Design the outer wall of a conveyor frame's 90° bend. Heights are in mm from the belt's sliding level, angles from the start of the bend about its centre.

- Cross bars, 20 in diameter, end at radius 997.3 and stay joined to the wall for good. Upper ones, 25 down: at 17.25°, 35.75°, 54.25° and 72.75°, and 50 out along the straight at each end. Lower ones, 148 down: at 1.5°, 17.25°, 42.5°, 47.5°, 72.75° and 88.5°.
- Straight sections begin 105 beyond each end of the bend. M8 joint bolts: 81 beyond, 25 and 165 down.
- Stand leg: M8 bolts at 45°, 25 and 60 down.
- Return roller shafts, 20 with 14 necks, lift out by hand: 50 beyond each end, 155 down.
- A loose 4 kg guide rail lies above, its underside 15 up. Posts on the bars hold it sideways.
- Half of 23 kg of packs bears on this wall.
- Hosed every shift; 60 a year.

Everything in this wall is set out round an arc, so I cut it flat and roll it afterwards. The blank is 2.7 mm stainless 304, about 1,778 mm long, laser-cut with all its holes and brushed on its edges. Only the middle is rolled, to a 1,000 mm outer radius. The 104.5 mm at each end stays straight, so that the joints to the next sections are flat.

The arc itself makes the sheet stiff sideways, so it needs no vee, which the rolls would have to stretch.

Twelve 8 mm holes lie over the cross bars' ends and are filled by plug welds. That leaves no bolt heads there to clean round.

The guide rail lies on six tabs, 30 mm wide and 15 mm high, one above each upper bar. Between them the edge drops to belt level, which leaves a 15 mm gap for rinse water under the rail.

Four groups of 150 x 11 mm slots fit between the upper bars. Keyholes, 23 mm over 14.4 mm, let the roller shafts out without tools.

CAD program (build123d, mm):

```python
"""Curve side outer."""

import math
from build123d import *

CURVE_R = 825  # belt centre line; its inner edge is at 2.2 belt widths
CURVE_ANGLE = 90
CURVE_LEAD = 105  # straight at each end of the curve section
HALF_W = 175  # centre line to the outer face of a side
SEAM = 0.5  # each section ends this far short of a joint
BELT_T = 13
SHEET_T = 2.7
EDGE_BREAK = 0.3  # brushed onto the cut edges of the sides, legs and braces that are too long to tumble
SIDE_DEPTH = 185
PORT_LEN, PORT_H, PORT_PITCH, PORT_COUNT, PORT_Z = 150, 11, 17.5, 4, -45  # one group of wash slots
CURVE_PORTS = [CURVE_ANGLE / 2 + a for a in (-38, -18.5, 18.5, 38)]
KEYHOLE_D = 23
KEYHOLE_SEAT_D = 14.4
KEYHOLE_RISE = 16
TAB_R = 4
SPACER_ZS = (-25, -60)
CURVE_SPACERS = [CURVE_ANGLE / 2 + k * 18.5 for k in (-1.5, -0.5, 0.5, 1.5)]
RETURN_ARC, RETURN_OVERHANG = 44, 1.5  # the returning belt's guide is in two halves of 44 degrees, each 1.5 degrees past its end bars
LOW_SPACERS = sorted(b for a in (RETURN_OVERHANG, CURVE_SPACERS[0], RETURN_ARC - RETURN_OVERHANG) for b in (a, CURVE_ANGLE - a))  # the middle two are behind the legs
LEAD_X = 50  # spacer, tab and return roller in each lead of the curve
NECK_D = 14  # necks of the return rollers' shafts
PLUG_WELD_D = 8  # the curve's spacers are welded through the sides; the welds that fill these holes are left out
BELT_ROOM = BELT_T + 2
ROLLER_D = 64
ROLLER_Z = -155
RETURN_Z = ROLLER_Z + ROLLER_D / 2
LOW_SPACER_Z = RETURN_Z + SPACER_ZS[0]  # as far under the returning belt as the upper bars are under the carrying one
KEYHOLE_Z = ROLLER_Z + (KEYHOLE_SEAT_D - NECK_D) / 2
CURVE_TAB_W = 30
SPLICE_PITCH = 48
SPLICE_ZS = (SPACER_ZS[0], -165)
HEX = {4: (7, 2.8, 3.2, 4.5, 3.3), 8: (13, 5.3, 6.8, 9, 6.8), 10: (16, 6.4, 8.4, 11, 8.5)}
M8_HOLE = HEX[8][3]
NEAR, FAR = -1, 1
SIDES = (NEAR, FAR)
HIGH = (Align.CENTER, Align.CENTER, Align.MAX)


def radial(angle, run=0, y=0, travel=1):
    """The side view at a station, for a piece whose origin is the curve's centre; its x points along the carry run (1) or the return run (-1)."""
    return Plane(Rot(0, 0, -angle) * Pos(run, CURVE_R + y, 0) * Rot(90, 90 - 90 * travel, 0))


def cut_edges(sheet):
    """The cut edges on both faces of a sheet piece, less those of the holes that bolts cover."""
    faces_at = {}
    for face in sheet.faces():
        for edge in face.edges():
            faces_at.setdefault(edge, []).append(face)
    skins, edges = list(sheet.faces().sort_by(SortBy.AREA)[-2:]), []
    for skin in skins:
        for edge in skin.wires().filter_by(lambda rim: not math.isclose(rim.length, math.pi * M8_HOLE, abs_tol=0.1)).edges():
            beyond = next(face for face in faces_at[edge] if face != skin)
            if beyond.normal_at(edge @ 0.5).get_angle(skin.normal_at(edge @ 0.5)) > 45:
                edges.append(edge)
            elif beyond not in skins:  # the sheet runs on round a bend
                skins.append(beyond)
    return edges


def keyhole():
    with BuildSketch(mode=Mode.PRIVATE) as hole:
        with Locations((0, KEYHOLE_RISE / 2)):
            SlotCenterToCenter(KEYHOLE_RISE, KEYHOLE_SEAT_D, rotation=90)
        with Locations((0, KEYHOLE_RISE)):
            Circle(KEYHOLE_D / 2)
    return hole.sketch


def round_curve(section, lead=0, arc=CURVE_ANGLE):
    """A section (y from the centre line, z) carried back round the curve from its end, and along a lead at each end."""
    start = Plane.YZ.shift_origin((0, CURVE_R, 0)) * section
    with BuildPart(mode=Mode.PRIVATE) as bar:
        revolve(Rot(0, 0, -CURVE_ANGLE) * start, Axis.Z, arc)
        if lead:
            extrude(start, lead, dir=(-1, 0, 0))
            extrude(Rot(0, 0, -CURVE_ANGLE) * start, lead, dir=(0, -1, 0))
    return bar.part


LEAD_STATIONS = [(0, -LEAD_X), (CURVE_ANGLE, LEAD_X)]
UPPER_STATIONS = [LEAD_STATIONS[0], *((a, 0) for a in CURVE_SPACERS), LEAD_STATIONS[1]]
LOWER_STATIONS = [(a, 0) for a in LOW_SPACERS]


def curve_side(side):
    y = side * (HALF_W - SHEET_T / 2)
    with BuildSketch() as section:
        with Locations((y, BELT_ROOM)):
            Rectangle(SHEET_T, SIDE_DEPTH + BELT_ROOM, align=(Align.CENTER, Align.MAX))
    with BuildPart() as outline:  # the sheet up to the deck, and the tabs that carry the rail
        Box(4 * CURVE_R, 4 * CURVE_R, 2 * SIDE_DEPTH, align=HIGH)
        with BuildSketch(*[radial(*s, y) for s in UPPER_STATIONS]):
            RectangleRounded(CURVE_TAB_W, 2 * BELT_ROOM, TAB_R)
        extrude(amount=10, both=True)
    with BuildPart() as sheet:
        add(round_curve(section.sketch, CURVE_LEAD - SEAM))
        add(outline.part, mode=Mode.INTERSECT)
        half = math.degrees((PORT_LEN - PORT_H) / 2 / (CURVE_R + y))  # the wash slots are rolled with the sheet
        for angle in CURVE_PORTS:
            with BuildSketch(Plane(Rot(0, 0, -angle - half) * Pos(0, CURVE_R + y, PORT_Z) * Plane.YZ.location)):
                with GridLocations(0, PORT_PITCH, 1, PORT_COUNT):
                    Rectangle(2 * SHEET_T, PORT_H)
            revolve(axis=Axis.Z, revolution_arc=2 * half, mode=Mode.SUBTRACT)
        with BuildSketch(*[radial(a + s * half, 0, y) for a in CURVE_PORTS for s in SIDES]):
            with Locations((0, PORT_Z)):
                with GridLocations(0, PORT_PITCH, 1, PORT_COUNT):
                    Circle(PORT_H / 2)
        with BuildSketch(radial(0, -LEAD_X, y), radial(CURVE_ANGLE, LEAD_X, y)):
            with Locations((0, KEYHOLE_Z)):
                add(keyhole())
        for stations, z in ((UPPER_STATIONS, SPACER_ZS[0]), (LOWER_STATIONS, LOW_SPACER_Z)):
            with BuildSketch(*[radial(*s, y) for s in stations]):
                with Locations((0, z)):
                    Circle(PLUG_WELD_D / 2)
        splice = CURVE_LEAD - SPLICE_PITCH / 2
        with BuildSketch(radial(0, -splice, y), radial(CURVE_ANGLE, splice, y)):
            with Locations([(0, z) for z in SPLICE_ZS]):
                Circle(M8_HOLE / 2)
        with BuildSketch(radial(CURVE_ANGLE / 2, 0, y)):
            with Locations([(0, z) for z in SPACER_ZS]):
                Circle(M8_HOLE / 2)
        extrude(amount=10, both=True, mode=Mode.SUBTRACT)
    return sheet.part


edge_break = EDGE_BREAK
sheet = curve_side(FAR)
edge_break = edge_break

with BuildPart(mode=Mode.PRIVATE) as piece:
    add(sheet)
    if edge_break:
        chamfer(cut_edges(piece.part), edge_break)

result = piece.part
```
